- Closes the sloping front of a bench instrument, carries two push buttons, and comes off for access to the electronics.
- Datum: x from the middle, y rearward from the front's sharp lower corner, z from the bench.
- Side plates: inner faces at x = ±154.5. Their front edges rise from y 0, z 28 at 37° from upright, rounded at 10 mm radius below and 22 mm above.
- Supports behind the slope: a 10 mm wide bar from plate to plate, centred 131.5 mm up the slope, and a 10 mm wide rest that reaches 18 mm in from each plate, centred 46 mm up. Their flat faces lie 3.5 mm behind the plates' edges.
- Floor sheet: top at z 30, with M3 screws from below at x −100, 0 and 100, y 39.
- Deck: underside at z 156, front edge at y 149, with an ear on each side that reaches forward to y 118. M3 screws come down through the ears at x ±113, y 127.
- Seal: a 4 × 4 mm closed-cell sponge strip, glued under the deck over the panel's full width, front face at y 154.8.
- Buttons: 16 mm, at x ±117, 65.5 mm up the slope; thumb load 50 N each.
- Solvent drips and wiping.
- 150 a year.

One sheet with two bends covers the front and gives a flange at each end for the screws. I take 1.5 mm 5052-H32, which bends well, cut by laser and powder-coated. Its face sits 2 mm behind the side plates' edges, so its back lies on the supports and they take the thumb load.

The outer bend radii are 8 and 20 mm, each 2 mm less than the plates' corners, so the inset stays even round the lower bend. At the upper one it grows to 4 mm, because the flange goes under the deck. The sheet is 308.6 mm wide, which leaves 0.2 mm a side.

The upper flange runs back to y 156, 7 mm under the deck's edge, so drips from the deck fall on metal. The lap is level and would draw solvent inward, so the flange's edge presses 1.2 mm into the sponge strip. Five 4.2 mm holes take pressed-in M3 nuts, because 1.5 mm of aluminium holds too few threads for screws that are undone at service. The button holes are 16.2 mm.

CAD program (FreeCAD, mm):

```python
"""Front panel."""

import FreeCAD as App
import Part
from FreeCAD import Vector
from math import cos, radians, sin, tan

WIDTH = 335
BOTTOM = 28
SLOPE = 37  # the front, from upright
SIDE_T = 13
NOSE_R = 10
BROW_R = 22
INNER = WIDTH / 2 - SIDE_T
GAP = 0.2  # between sheets and side plates
CHASSIS_T = 2
PANEL_T = 1.5
FLOOR = BOTTOM + CHASSIS_T
UNDER_DECK = 156
PANEL_INSET, PANEL_LAP_Y, PANEL_FOOT_Y = 2, 156, 48
DECK_BAR_Y = 203
BUTTON_X, BUTTON_UP, BUTTON_D = 117, 65.5, 16
LAP_XS, FRONT_LAP_Y = (-100, 0, 100), 39
HEAD_Y = 335
TRAVEL = 145  # of the tray on the deck; the screws in the deck's ears also hold its front stops
TRAY_FRONT = -57
TRAY_REAR = 62
GUIDE_X = 113
STOP_D = 12
GUIDE_YS = (HEAD_Y + TRAY_FRONT - TRAVEL - STOP_D / 2, DECK_BAR_Y, HEAD_Y, HEAD_Y + TRAY_REAR + STOP_D / 2)
CLINCH = {"M3": (4.2, 6.3, 1.5), "M4": (5.4, 7.9, 2), "M5": (6.4, 8.7, 2)}  # shank, body, height
SIDES = (1, -1)


def on_slope(up, behind):
    """(y, z) of a point so far up the front's slope, and so far behind it."""
    a = radians(SLOPE)
    return up * sin(a) + behind * cos(a), BOTTOM + up * cos(a) - behind * sin(a)


def slope_y(z, behind=0):
    """Where the slope, set back by so much, passes the height z."""
    return (z - BOTTOM) * tan(radians(SLOPE)) + behind / cos(radians(SLOPE))


def rounded(points, radii):
    """Edges of the line through points, with its corners rounded to these radii."""
    edges = []
    start = points[0]
    for a, p, b, r in zip(points, points[1:], points[2:], radii):
        back, on = (a - p).normalize(), (b - p).normalize()
        half = back.getAngle(on) / 2
        first, last = p + back * (r / tan(half)), p + on * (r / tan(half))
        middle = p + (back + on).normalize() * (r / sin(half) - r)
        edges += [Part.LineSegment(start, first).toShape(), Part.Arc(first, middle, last).toShape()]
        start = last
    return edges + [Part.LineSegment(start, points[-1]).toShape()]


def bent(corners, t, radii):
    """Section, at x = 0, of a sheet bent to the left that lies to the left of the line through corners, with these inner radii."""
    line = [Vector(0, y, z) for y, z in corners]
    ways = [(b - a).normalize() for a, b in zip(line, line[1:])]
    left = [Vector(1, 0, 0).cross(w) for w in ways]
    other = [line[0] + left[0] * t, *(p + (a + b) * (t / (1 + a.dot(b))) for p, a, b in zip(line[1:], left, left[1:])), line[-1] + left[-1] * t]
    edges = rounded(line, [r + t for r in radii])
    edges.append(Part.LineSegment(line[-1], other[-1]).toShape())
    edges += rounded(other[::-1], radii[::-1])
    edges.append(Part.LineSegment(other[0], line[0]).toShape())
    return Part.Face(Part.Wire(edges))


def hole(point, way, d):
    """Cutter for a hole through the sheet at point, along way."""
    return Part.makeCylinder(d / 2, 4 * PANEL_T, point - way * (2 * PANEL_T), way)


FRONT_LAPS = [(x, FRONT_LAP_Y) for x in LAP_XS]
BUTTONS = [Vector(s * BUTTON_X, *on_slope(BUTTON_UP, PANEL_INSET)) for s in SIDES]

corners = [(PANEL_LAP_Y, UNDER_DECK), (slope_y(UNDER_DECK, PANEL_INSET), UNDER_DECK), (slope_y(FLOOR, PANEL_INSET), FLOOR), (PANEL_FOOT_Y, FLOOR)]
section = bent(corners, PANEL_T, [r - PANEL_INSET - PANEL_T for r in (BROW_R, NOSE_R)])
part = section.translated(Vector(GAP - INNER, 0, 0)).extrude(Vector(2 * (INNER - GAP), 0, 0))

out = Vector(0, -cos(radians(SLOPE)), sin(radians(SLOPE)))
holes = [hole(p, out, BUTTON_D + 0.2) for p in BUTTONS]
for p in [(x, y, FLOOR) for x, y in FRONT_LAPS] + [(s * GUIDE_X, GUIDE_YS[0], UNDER_DECK) for s in SIDES]:
    holes.append(hole(Vector(*p), Vector(0, 0, 1), CLINCH["M3"][0]))

result = part.cut(holes)
Part.show(result)
```
